Four short bushings stand on the 20 mm mild-steel cover of an oil-filled transformer tank. We need the piece between cover and bushing that gives each one a flat, oil-tight place to stand.

Zero is the bushing's axis. The cover has a 90 mm hole there, and the porcelain's tail, 86 mm across, passes through it. A flat gasket, 116 mm outside and 87 mm inside, is squeezed from 5 to 4 mm under the porcelain's foot. Six M10 bolts on a 140 mm circle, the first 30° from the tank's long axis, pull the foot down; they reach 16 mm below the gasket.

The tank's relief valve opens at 55 kPa. No oil may reach the bolts. Outdoors, -25 to +40 °C, over hot oil. Keep within 130 mm of the axis, where an earthing boss stands. 480 a year.

The bolts need threads, but a threaded hole through the cover would be a way out for the oil. So the threads go in a separate ring on top of it. At 18 mm thick it takes the bolts' 16 mm and keeps their tips 2 mm off the cover.

S235 plate welds readily to the cover. The ring is laser-cut, 172 mm outside with a 90 mm bore to match the hole, and its top is turned flat for the gasket. It is welded round the bore and round the rim, which shuts the oil out of the threads between. The weld in the bore is ground flush, as the porcelain's tail has only 2 mm of room all round. The six M10 holes are tapped right through before the welding: once the cover closes them, a common tap's lead of two to three threads, 3 to 4.5 mm, would leave at most 15 mm of full thread for the bolts' 16 mm. Screws in the holes keep the spatter out, and a tap run down them afterwards clears the threads.

The gasket ends 7 mm inside the holes, and 11 mm of metal is left outside them. Pressure asks little: 0.055 MPa on a 116 mm circle is 580 N, or 97 N a bolt.

CAD program (CadQuery, mm):

```python
"""LV seat."""

import cadquery as cq

SEAT_T = 18
LV = dict(hole=90, circle=140, claws=6)  # tank hole 24/630


def bushing_seat(hole, circle, claws):
    return (
        cq.Workplane("XY")
        .circle((circle + 32) / 2)
        .circle(hole / 2)
        .polarArray(circle / 2, 180 / claws, 360, claws)
        .circle(10 / 2)
        .extrude(SEAT_T)
    )


result = bushing_seat(**LV)
```
